The head of a rotary evaporator hangs from its lift arm on one pivot, about which the user sets the shaft's angle. Lengths run rearward from the head's mounting face.

- Head: four M5 threads on a 41.6 × 24 mm rectangle round the pivot's axis. At mid-tilt the long side slopes 30° down to the right, seen from the front.
- Lift arm: a slit eye with a 28 mm bore, from 26 to 50 mm. An M8 screw that pinches it crosses level, 15.5 mm below the axis, at 38 mm.
- Tilt: 5° each way, with solid stops. With the pinch screw slack, the head must not slide out.
- Weight: 100 N, acting 56 mm in front of the mounting face.
- The clamped eye must hold 5.7 N m about the axis.
- The motor housing overhangs the first 22 mm, 42 mm from the axis.
- Solvent drips.
- 1,500 a year.

One part can be hinge, tilt stop and retainer, because the pinch screw already passes the pivot's edge. I turn it from free-cutting steel, which suits a stubby shape with large steps, and zinc plate it.

A 62 mm flange, 6 mm thick, takes the M5 screws. A 36 mm shoulder then spans the gap to the eye and bears on its front face. The journal is 27.96 mm in diameter and fills the eye's 24 mm. At its 14 mm radius, 5.7 N m asks for 407 N of friction.

A flat notch, 10.8 mm from the axis, lies over the screw. Its ends meet the screw after 5° of turn either way. The notch is 9 mm wide, so the 8 mm screw also keeps the journal in, with 0.5 mm of play on each side.

The notch is the weakest section, 24.7 mm deep. Counted as a round bar 90 mm behind the weight, it sees 100 × 90 / 1,480 = 6 MPa.

The model, in CadQuery:

```python
"""Pivot."""

from math import acos, cos, radians, sin
import cadquery as cq


def sind(a): return sin(radians(a))


def cosd(a): return cos(radians(a))


def polar(r, *angles): return [(r * cosd(a), r * sind(a)) for a in angles]


CLEAR = {2: 2.4, 3: 3.4, 4: 4.5, 5: 5.5, 8: 9}
CONTROL_W = 128
AXIS_Y = 165
COLUMN_AT = (-CONTROL_W / 2, 315)
ARM_Y = -68
ARM_T = 24
PIVOT_D = 28
PINCH_AT = 15.5
TILT_RANGE = 5
TILT = 30
BODY_BACK = 52
PIVOT_HOLES, BRACKET_T = polar(24, 30, 150, 210, 330), 4

PIVOT_COLLAR = COLUMN_AT[1] + ARM_Y - AXIS_Y - BODY_BACK - BRACKET_T
PIVOT_R, PIVOT_END, PIVOT_FLANGE = PIVOT_D / 2 - 0.02, PIVOT_COLLAR + ARM_T, 6
PIVOT = [(0, 0), (30.5, 0), (31, 0.5), (31, PIVOT_FLANGE), (18, PIVOT_FLANGE), (18, PIVOT_COLLAR), (PIVOT_R, PIVOT_COLLAR), (PIVOT_R, PIVOT_END - 1), (PIVOT_R - 1, PIVOT_END), (0, PIVOT_END)]
NOTCH_AT, NOTCH_W = PIVOT_R * cos(acos((PINCH_AT - 4) / PIVOT_R) + radians(TILT_RANGE)), 9
FLANGE_HOLES = [(x * cosd(TILT) - y * sind(TILT), x * sind(TILT) + y * cosd(TILT)) for x, y in PIVOT_HOLES]

pivot = cq.Workplane("XZ").polyline(PIVOT).close().revolve(360, (0, 0, 0), (0, 1, 0))
pivot = pivot.cut(cq.Workplane("XY").pushPoints(FLANGE_HOLES).circle(CLEAR[5] / 2).extrude(PIVOT_FLANGE))
pivot = pivot.cut(
    cq.Workplane("XY")
    .box(40, 10, NOTCH_W)
    .translate((0, -NOTCH_AT - 5, PIVOT_COLLAR + ARM_T / 2))
)

result = pivot
```
